Work to be welded is held on this turning table, either in a 200 mm chuck or, for flanges that the chuck cannot hold, bolted directly to it; it must be at least 280 mm across. About its axis, a 64 mm spindle flange supports it from below with four M8 threads on a 48 mm circle and a 24.96 mm spigot 7.5 mm high, the chuck sits on top with a 75.96 mm spigot 2 mm long and three M8 screws on a 96 mm circle that reach 9 mm down, and a sprung brush collecting 200 A of welding current sweeps the underside between radii of 56 and 80 mm. It turns at up to 6 rpm among dust and spatter with 45 kg up to 100 mm off the axis, and 1,000 are built a year.

The brush needs an unbroken track, and that sets the layout. The chuck's three threaded holes end at 52 mm radius and the slots begin at 86 mm, so nothing crosses the band from 56 to 80 mm. The band and the chuck's seat stay bare while the rest is blackened.

I cut the disc and slots from S235 plate by laser, then face and groove it on a lathe. At 315 mm diameter there is room for three radial slots, 10 mm wide and reaching to 123 mm, 23 mm beyond the chuck. Two shallow rings are turned in the top.

Thickness is 10 mm, which gives the chuck screws their 9 mm of thread. A 76 mm recess, 2.5 mm deep, centres the chuck, and the spindle screws are countersunk in its floor to stay clear of it. At the spindle flange's edge, 441 N x 68 mm = 30 N m on a strip 64 x 7.5 mm gives 50 MPa.

The model, in OpenSCAD:

```openscad
// Table.

$fn = 96;
FINE = 360;  // facets of the large circles
eps = 0.01;

CLEAR_8 = 9;
SPIGOT_L = 2;
TABLE_D = 315;
TABLE_T = 10;
TABLE_BORE = 25;
TABLE_CIRCLE = 48;
TABLE_CHAMFER = 0.5;
RINGS = [89, 131];
RING_W = 1.2;
RING_DEEP = 0.6;
SLOT_FROM = 86;
SLOT_TO = 123;
SLOT_W = 10;
SLOT_ANGLE = -37;
EDGE_BREAK = 0.3;  // on the table's rings, slots and chuck seat
CHUCK_CIRCLE = 96;
CHUCK_ANGLE = -4;
CHUCK_HOLE = 8;
CHUCK_SPIGOT = 76;
TABLE_RECESS = SPIGOT_L + 0.5;  // centre the chuck on the table

module circle_of(d, count, start = 0) {
    for (k = [0 : count - 1])
        rotate(start + 360 * k / count) translate([d / 2, 0, 0]) children();
}

module hole(d, z0, z1) {
    translate([0, 0, z0 - eps]) cylinder(h = z1 - z0 + 2 * eps, d = d);
}

module countersunk(d, head_d, z) {
    depth = (head_d - d) / 2;
    hole(d, 0, z);
    translate([0, 0, z - depth])
        cylinder(h = depth + eps, r1 = d / 2, r2 = head_d / 2 + eps);
}

module disc() {
    r = TABLE_D / 2;
    c = TABLE_CHAMFER;
    rotate_extrude($fn = FINE)
        polygon([[0, 0], [r - c, 0], [r, c], [r, TABLE_T - c], [r - c, TABLE_T], [0, TABLE_T]]);
}

module slot_layer(z0, z1, r0, r1) {
    hull()
        for (x = [SLOT_FROM + SLOT_W / 2, SLOT_TO - SLOT_W / 2])
            translate([x, 0, z0]) cylinder(h = z1 - z0, r1 = r0, r2 = r1);
}

module table_slots() {
    r = SLOT_W / 2;
    wide = r + EDGE_BREAK + eps;
    for (k = [0 : 2])
        rotate(SLOT_ANGLE + 120 * k) {
            slot_layer(-eps, TABLE_T + eps, r, r);
            slot_layer(-eps, EDGE_BREAK, wide, r);
            slot_layer(TABLE_T - EDGE_BREAK, TABLE_T + eps, r, wide);
        }
}

module ring_groove(r) {
    w = RING_W / 2;
    top = w + 2 * EDGE_BREAK;
    rotate_extrude($fn = FINE)
        polygon([
            [r + w, TABLE_T - RING_DEEP],
            [r + w, TABLE_T - EDGE_BREAK],
            [r + top, TABLE_T + EDGE_BREAK],
            [r - top, TABLE_T + EDGE_BREAK],
            [r - w, TABLE_T - EDGE_BREAK],
            [r - w, TABLE_T - RING_DEEP]
        ]);
}

module chuck_seat() {
    r = CHUCK_SPIGOT / 2;
    rotate_extrude($fn = FINE)
        polygon([
            [0, TABLE_T - TABLE_RECESS],
            [r, TABLE_T - TABLE_RECESS],
            [r, TABLE_T - EDGE_BREAK],
            [r + EDGE_BREAK + eps, TABLE_T + eps],
            [0, TABLE_T + eps]
        ]);
}

module table() {
    difference() {
        disc();
        table_slots();
        hole(TABLE_BORE, 0, TABLE_T);
        for (r = RINGS) ring_groove(r);
        chuck_seat();
        circle_of(TABLE_CIRCLE, 4, 45)
            countersunk(CLEAR_8, 2 * 1.13 * 8, TABLE_T - TABLE_RECESS);
        circle_of(CHUCK_CIRCLE, 3, CHUCK_ANGLE + 60)
            hole(CHUCK_HOLE, 0, TABLE_T);
    }
}

table();
```
